- Heights are from the floor on which a gel-filled cold block stands. This part closes the block from below, for good.
- The block's body is PP. Its bore is 125.22 × 82.94 mm at 3.57 mm, then steps in at 45° to 124.32 × 82.04 mm at 4.02 mm. A flat stop faces down at 6.42 mm, from the bore in to 118.2 × 76.2 mm.
- Closed tube wells hang above, tips at 7.2 mm, 12 × 8 at 9 mm pitch, centred.
- 99 g of water gel goes in after closing. Freezing adds 9 ml, which this part must take up without touching floor or wells, some 500 times.
- The filling hole takes a PP plug: 6.8 mm pilot, 7.7 mm band, 9.4 mm flange 0.9 mm thick, 2.4 mm long above the flange.
- −20 to 25 °C. Make 30,000 a year, in tools without slides.

Nine millilitres over a 118 × 76 mm pan is 1 mm of average movement, so the bottom itself can flex. It is moulded in the body's PP, so that the two weld.

The pan is 0.9 mm thick, with sides leaning in 30° and a radiused fold round its edge. Fitted, it hangs 5 mm above the floor and 1.3 mm below the wells. I estimate 2.4 mm of movement at the centre and an 18 MPa peak in the fold; the 500 freezes need a test.

The stiffer rim, 1.5 mm thick, enters the bore with 0.1 mm a side, then overlaps the step by 0.35 mm for an ultrasonic shear weld. A narrower tongue leaves room for the flash and stops on the flat.

The filling port, 7 mm across, lies in a corner between four wells, where the pan moves least. Its neck can be gripped while the plug is fitted.

The model, in FreeCAD:

```python
"""Block bottom. A thin pan in a stiff rim: it hangs clear of wells and floor, and swells down as the gel freezes. z = 0 is the rim's underside"""

import FreeCAD as App
import Part
from FreeCAD import Vector
from math import cos, radians, sin, tan

DRAFT, LEAST_DRAFT = 1, 0.5
LEAN = tan(radians(DRAFT))
BLOCK_R = 3.5
BLOCK_WALL = 1.2
FLANGE_L, FLANGE_W, FLANGE_H = 127.76, 85.48, 7.62  # the block's foot, taken as a microplate's (ANSI/SLAS 1 and 3)
STOP_Z = FLANGE_H - BLOCK_WALL  # the flange's underside, over the foot's edge
SHEAR, WELD_TRAVEL, WELD_PLAY = 0.35, 1.2, 0.1
TRAP_W, TRAP_H = 0.4, 1.2  # room for the flash, ahead of the rim's seam
SEAM_Z = STOP_Z - TRAP_H - WELD_TRAVEL  # the top of the step in the foot's bore
BORE = BLOCK_WALL + LEAN * SEAM_Z  # from the foot's outline, at that step
RIM_T, RIM_H, FOLD_R = 1.5, 3.2, 0.5
PAN_L, PAN_W, PAN_R, PAN_H, PAN_T, PAN_SLOPE = 118, 76, 8, 2.7, 0.9, 30
PORT_AT, PORT_D, PORT_H, PORT_MOUTH = (45, 27), 7, 2.4, 0.5
PLUG_D = 9.4
GATE_D = 2


def edges_at(shape, z):
    """The level edges at height z."""
    return [e for e in shape.Edges if e.BoundBox.ZMin > z - 0.01 and e.BoundBox.ZMax < z + 0.01]


def rounded_rectangle(length, width, radius, z):
    """A level wire, centred on the z axis."""
    x, y = length / 2 - radius, width / 2 - radius
    arcs = []
    for cx, cy, start in ((x, y, 0), (-x, y, 90), (-x, -y, 180), (x, -y, 270)):
        points = [
            Vector(cx + radius * cos(radians(a)), cy + radius * sin(radians(a)), z)
            for a in (start, start + 45, start + 90)
        ]
        arcs.append(Part.Arc(*points))
    sides = [Part.LineSegment(a.EndPoint, b.StartPoint) for a, b in zip(arcs, arcs[1:] + arcs[:1])]
    return Part.Wire([curve.toShape() for pair in zip(arcs, sides) for curve in pair])


def foot_outline(inset=0, z=0):
    """The block's foot from above."""
    return rounded_rectangle(FLANGE_L - 2 * inset, FLANGE_W - 2 * inset, BLOCK_R - inset, z)


def pan_outline(inset, z):
    """The pan from above."""
    return rounded_rectangle(PAN_L - 2 * inset, PAN_W - 2 * inset, PAN_R - inset, z)


edge, neck_z = BORE + WELD_PLAY, PAN_H - PORT_H
side = PAN_T * tan(radians(45 - PAN_SLOPE / 2))  # keeps the sloping side as thick as the pan

# Rim: the horn bears under it; its tongue leaves the flash trap and stops the weld on the shell's flange
bottom = Part.Face(foot_outline(edge)).extrude(Vector(0, 0, RIM_H - TRAP_H))
bottom = bottom.makeChamfer(SHEAR, edges_at(bottom, RIM_H - TRAP_H))
rim_lean = RIM_H * tan(radians(LEAST_DRAFT))
tongue_inset = edge + SHEAR + TRAP_W
tongue = Part.makeLoft([foot_outline(tongue_inset), foot_outline(tongue_inset + rim_lean, RIM_H)], True, True)
inside = Part.makeLoft(
    [foot_outline(edge + RIM_T, PAN_T), foot_outline(edge + RIM_T - rim_lean, PAN_T + RIM_H)], True, True
)
bottom = bottom.fuse(tongue).cut(inside).removeSplitter()

# Pan, on a fold that lets its edge give
rise = PAN_H - PAN_T
run = rise * tan(radians(PAN_SLOPE))
pan = Part.makeLoft([pan_outline(0, PAN_T), pan_outline(run, PAN_H)], True, True)
hollow = Part.makeLoft([pan_outline(side, 0), pan_outline(side + run, rise)], True, True)
bottom = bottom.fuse(pan).removeSplitter().cut(hollow).removeSplitter()
bottom = bottom.makeFillet(FOLD_R, edges_at(bottom, PAN_T) + edges_at(bottom, PAN_H - PAN_T))

neck = Vector(*PORT_AT, neck_z)
plug_h = PORT_H - PAN_T
plug = Part.makeCone(PLUG_D / 2, PLUG_D / 2 + LEAN * plug_h, plug_h, neck)
port = Part.makeCylinder(PORT_D / 2, PORT_H, neck)
mouth = Part.makeCone(PORT_D / 2 + PORT_MOUTH, PORT_D / 2, PORT_MOUTH, neck)
bottom = bottom.fuse(plug).removeSplitter().cut(port).cut(mouth)

# The gate's stub
gate_h = RIM_H - PAN_H
gate = Part.makeCone(GATE_D / 2, GATE_D / 2 - LEAN * gate_h, gate_h, Vector(0, 0, PAN_H))

result = bottom.fuse(gate).removeSplitter()
Part.show(result)
```
